A round circuit board, 68 mm in radius, hangs under a level plate inside a robot arm's drum, and needs a closed housing. Datum is the plate's underside at the board's centre. The board's lower face is 9 mm down, with plugs below it. Three arms point outward at 120° steps. Measured outward and then sideways (counter-clockwise from above), each arm has plugs at (46, 22) and (52, −14), which need 18 mm to pass. The first arm adds (24, 8) and (8, 28), also 18, and (22, −20), which needs 25. The plate can take M4 threads. Motor drives stand 90 from the centre between the arms. Wet dust and spray enter the drum through its slots. Plan for 40 a year.

I make it a round pot in PA12, printed and then sealed, since powder-printed walls are porous. Forty a year with nine floor holes suit printing.

Inside it is 71 mm in radius, 3 more than the board, and it hangs 48 deep. That leaves about 37 mm under the board for plugs and the start of their leads. Walls and floor are 2.5.

Each plug has its hole straight below it: eight of 18 and one of 25. Leads go in with their plugs on, and slit grommets close the holes.

The rim widens to 78 to press on a 3 mm foam gasket. Three ears at 84, in line with the arms, take M4 screws. They stand 2 mm above the rim and meet the plate first, so the foam is always squeezed to 2 mm, however hard the screws are pulled.

CAD program (FreeCAD, mm):

```python
"""Board cover. Hangs from the delta plate's underside, z = 0."""

import FreeCAD as App
import Part
from FreeCAD import Vector

CLEAR = {3: 3.4, 4: 4.5, 5: 5.5, 6: 6.6, 8: 9, 10: 11}  # ISO 273 medium
COVER_GAP = 2
ARM_PLUGS = {"drive": (46, 22), "sensor": (52, -14), "trunk": (22, -20), "valve 1": (24, 8), "valve 2": (8, 28)}
BOARD_COVER_R, BOARD_COVER_RIM, BOARD_COVER_H, BOARD_COVER_WALL, BOARD_COVER_EAR = 71, 78, 48, 2.5, 84
PLUG_HOLE, TRUNK_HOLE = 18, 25  # in that cover's floor: the plugs pass, and slit grommets close them
Z = Vector(0, 0, 1)


def in_limbs(points):
    """Points given as (outward, sideways) in a limb, for all three limbs, in the delta plate's x and y."""
    return [App.Rotation(Z, 90 + 120 * k).multVec(Vector(p[0], p[1], 0)) for k in range(3) for p in points]


def through_hole(at, d):
    """A cutter of diameter d through the cover's whole height."""
    return Part.makeCylinder(d / 2, BOARD_COVER_H + 2, at - Z * (BOARD_COVER_H + 1))


BOARD_COVER_SCREWS = in_limbs([(BOARD_COVER_EAR, 0)])
BOARD_COVER_HOLES = ([(at, PLUG_HOLE, "Drive grommet") for at in in_limbs([ARM_PLUGS["drive"]])]
                     + [(at, PLUG_HOLE, "Lead grommet") for at in in_limbs([ARM_PLUGS["sensor"]]) + in_limbs([ARM_PLUGS["valve 1"], ARM_PLUGS["valve 2"]])[:2]]
                     + [(in_limbs([ARM_PLUGS["trunk"]])[0], TRUNK_HOLE, "Trunk grommet")])

cover = Part.makeCylinder(BOARD_COVER_R + BOARD_COVER_WALL, BOARD_COVER_H - COVER_GAP, Vector(0, 0, -BOARD_COVER_H))
cover = cover.makeFillet(4, [e for e in cover.Edges if e.CenterOfMass.z < -BOARD_COVER_H + 0.01])
rim = Part.makeCylinder(BOARD_COVER_RIM, 8 - COVER_GAP, Vector(0, 0, -8))
ear = Part.makeBox(12, 10, 8 - COVER_GAP, Vector(BOARD_COVER_EAR - 12, -5, -8))
ears = [ear.rotated(Vector(0, 0, 0), Z, 90 + 120 * k) for k in range(3)]
cover = cover.multiFuse([rim] + ears).removeSplitter()
cover = cover.cut(Part.makeCylinder(BOARD_COVER_R, BOARD_COVER_H - BOARD_COVER_WALL,
                                    Vector(0, 0, BOARD_COVER_WALL - BOARD_COVER_H)))

bosses = [Part.makeCylinder(5, 8, at - Z * 8) for at in BOARD_COVER_SCREWS]
cover = cover.multiFuse(bosses).removeSplitter()
holes = [through_hole(at, CLEAR[4]) for at in BOARD_COVER_SCREWS]
holes += [through_hole(at, d) for at, d, _ in BOARD_COVER_HOLES]
for hole in holes:
    cover = cover.cut(hole)

result = cover
Part.show(result)
```
